A robot turret must turn 180° each way and be stopped 1° beyond. A fixed post would take up part of that turn, so this part swings aside and stops the turret's lug from both directions. Datum: its vertical pivot at (0, 0), on a flat seat at z = 0; the turret's axis is at (0, −414) mm.

- Pivot: a 29.9 mm bush, with 26.2 mm between the seat and its 42 mm collar.
- Turret lug: 32 mm wide, reaching 315 mm from the turret's axis, from z = 2 to 32.
- Two cushioned posts, 45 mm across and 25 mm high, at (±64.6, −60.9), limit the swing to 21° each way.
- The lug pushes with up to 27 kN. In a crash this part may be spoilt, but the casting under it must not be.
- Indoors, with dust and spatter; 800 a year.

This is a flat lever, so I cut it by laser from 25 mm S355 plate. Plate to EN 10029 class D can run up to 1 mm over its thickness, and the 26.2 mm under the collar still lets it swing.

The neck is 32 mm wide and leans on a post 80 mm from the pivot. The lug's push on the slanted flank passes about 47 mm from the neck's middle there, so the neck bends with 27 × 47 = 1,270 N·m. On a modulus of 25 × 32² / 6 = 4,270 mm³ that is 300 MPa, below the steel's 345. At about 50 kN the neck folds, and a cheap plate is replaced instead of the casting.

The end spreads like a fish tail to 62 mm. Its flanks are slanted so that one lies flat on the lug when the dog leans on a post; a square end would strike on a corner. The head round the pivot is 62 mm wide, with a 31 mm hole for the bush.

The model, in FreeCAD:

```python
"""Swing dog."""

import math
import FreeCAD as App
import Part
from FreeCAD import Vector

OVERRUN = 1


def both_sides(half):
    """A whole outline from its half on +u."""
    return [*half, *((-p[0], *p[1:]) for p in reversed(half))]


def corner_arcs(corners):
    """For each corner (u, v, radius): where its rounding starts, its middle, and where it ends."""
    arcs = []
    for a, p, b in zip(corners[-1:] + corners, corners, corners[1:] + corners[:1]):
        r, at = p[2], Vector(p[0], p[1], 0)
        u, v = (at - Vector(a[0], a[1], 0)).normalize(), (Vector(b[0], b[1], 0) - at).normalize()
        turn = u.getAngle(v)
        reach = r * math.tan(turn / 2)
        middle = at + (v - u).normalize() * (r / math.cos(turn / 2) - r)
        arcs.append((at - u * reach, middle, at + v * reach))
    return arcs


def outline(corners):
    """A face inside rounded corners."""
    arcs = corner_arcs(corners)
    edges = []
    for (_, _, last), (start, middle, end) in zip(arcs[-1:] + arcs, arcs):
        edges.append(Part.LineSegment(last, start).toShape())
        edges.append(Part.Arc(start, middle, end).toShape())
    return Part.Face(Part.Wire(edges))


DOG_AT, DOG_THICK, DOG_HUB, DOG_NECK, DOG_REACH, DOG_BUSH, DOG_SWING = Vector(0, 414, 254), 25, 31, 16, 144, 30, 21  # its neck is 2 x 16 wide
STRIKER_HALF = 16

DOG_FLANK, DOG_OFFSET = math.radians(DOG_SWING + OVERRUN), STRIKER_HALF + DOG_AT.y * math.sin(math.radians(OVERRUN))
DOG_WAIST, DOG_TAIL = (DOG_NECK * math.cos(DOG_FLANK) + DOG_OFFSET) / math.sin(DOG_FLANK), (DOG_REACH * math.sin(DOG_FLANK) - DOG_OFFSET) / math.cos(DOG_FLANK)
SWING_DOG = both_sides([(DOG_TAIL, -DOG_REACH, 4), (DOG_NECK, -DOG_WAIST, 10), (DOG_NECK, -52, 30), (DOG_HUB, -14, 30), (DOG_HUB, DOG_HUB, 28)])

piece = outline(SWING_DOG).extrude(Vector(0, 0, DOG_THICK))
bore = Part.makeCylinder((DOG_BUSH + 1) / 2, DOG_THICK + 2, Vector(0, 0, -1))

result = piece.cut(bore)
Part.show(result)
```
